Belt tension on our conveyors is set by pushing the idler pulley's two side supports outward along the rail. I need the fixed abutment behind each support, eight to a line and 96 a year.

It sits on the side of a 40 x 40 mm rail whose 10 mm slot takes M8 nuts. The support slides on the same face. It is 10 mm thick and ends 78 mm from the pulley's axis, in an upright face that is flat to 14 mm above and below the slot's centre. That is its final place; it starts up to 3 mm further in.

Each belt strand is set to 200 N, so one abutment holds 200 N. The fitter works with a hexagon key from the end away from the pulley. Nothing may stand above or below the rail.

A set screw in a small block does this with one thread and one clamping screw. I saw the block from 6061 flat bar, 20 x 10 mm and 40 mm long, so it is as high as the rail and as thick as the support it pushes.

One M8 screw through the middle clamps it to the slot. With 5 kN in the screw and a friction of 0.15 it resists about 750 N in line with the screw. The set screw pushes 12 mm above that line, so it also tries to turn the block. The block bears on the rail above and below the slot, about 8 mm from the slot's centre, with 375 N of friction on each side. Of a 200 N push the upper side takes 200 x (12 + 8) / 16 = 250 N. So the clamp holds a push of about 300 N, against the 200 N asked.

The M5 set screw runs lengthwise through the 20 mm, at half the thickness, so it meets the support in the middle of its edge. It lies 12 mm above the slot's centre. On the centre it would cross the M8 hole; here 5 mm of metal remains between them, and it still meets the flat of the support. With the block's centre 94 mm from the pulley's axis, there is a 6 mm gap to the support. An M5 x 25 screw bridges that with about 19 mm of thread engaged.

CAD program (CadQuery, mm):

```python
"""Jack block. Z is up from its lower end, so the slot's centre lies at z = 20; X runs along the rail, away from the pulley."""

import cadquery as cq

CLEARANCE = {4: 4.5, 5: 5.5, 6: 6.6, 8: 9}
JACK = (20, 10, 40)
JACK_SCREW = (12, 25)

result = (
    cq.Workplane("XY")
    .box(*JACK, centered=(True, True, False))
    .faces(">Y")
    .workplane(origin=(0, 0, JACK[2] / 2))
    .hole(CLEARANCE[8])
    .faces(">X")
    .workplane(origin=(0, 0, JACK[2] / 2 + JACK_SCREW[0]))
    .hole(5)
)
```
